When a check valve opens hard, something has to catch its poppet without blocking the gas. That is this part's job. Call the plane where the poppet lands zero.

The poppet's tail is 3.6 mm across, on the axis, and arrives with up to 90 N downstream. The 316L outlet body offers an 18 mm socket with a flat shoulder, 16 mm inside, facing the poppet; its depth can be bored to suit, for up to 1.5 mm of thickness. The socket's corner has a small tool radius. The part must be retained there for life.

All the gas goes through or round it on the way to a 4.6 mm bore, so give it at least twice that bore's area. The gas is high purity: purging must reach the socket round the edge too. 10,000 a year are needed.

A flat plate is enough, and at this volume a compound die that pierces and blanks it in one stroke pays. It is 1.2 mm 316L, like the body, then tumbled and electropolished.

The middle stays solid to 7.3 mm, so the 3.6 mm tail cannot cover a hole. Around it six 3.4 mm holes give 54 mm², over three times the bore's 16.6 mm².

The webs between holes are 1.95 mm wide. Each takes 15 N at 2.65 mm from the shoulder, which gives 85 MPa in simple bending. The load must then pass round the notches, and the peak is estimated at 113 MPa against a yield of 170 MPa, to be tested.

Six notches in the rim reach inside the shoulder, so gas sweeps the socket. The lands between them take the stakes that retain the plate. Holes sit between notches, which keeps every web at least 1.84 mm, about 1.5 thicknesses, for the punches. The 17.8 mm outside clears the tool radius.

The model, in build123d:

```python
"""Poppet stop."""

from build123d import *

DISC_D = 17.8
STOP_T, PORTS, PORT_D, PORT_CIRCLE = 1.2, 6, 3.4, 10.7
VENT_D = 3.0  # notches through which the gas sweeps the stop's socket
STAKES = 6

with BuildPart() as stop:
    with BuildSketch() as plate:
        Circle(DISC_D / 2)
        with PolarLocations(DISC_D / 2, STAKES):
            Circle(VENT_D / 2, mode=Mode.SUBTRACT)
        fillet(plate.vertices(), STOP_T / 2)
        with PolarLocations(PORT_CIRCLE / 2, PORTS, 180 / PORTS):
            Circle(PORT_D / 2, mode=Mode.SUBTRACT)
    extrude(amount=STOP_T)

result = stop.part
```
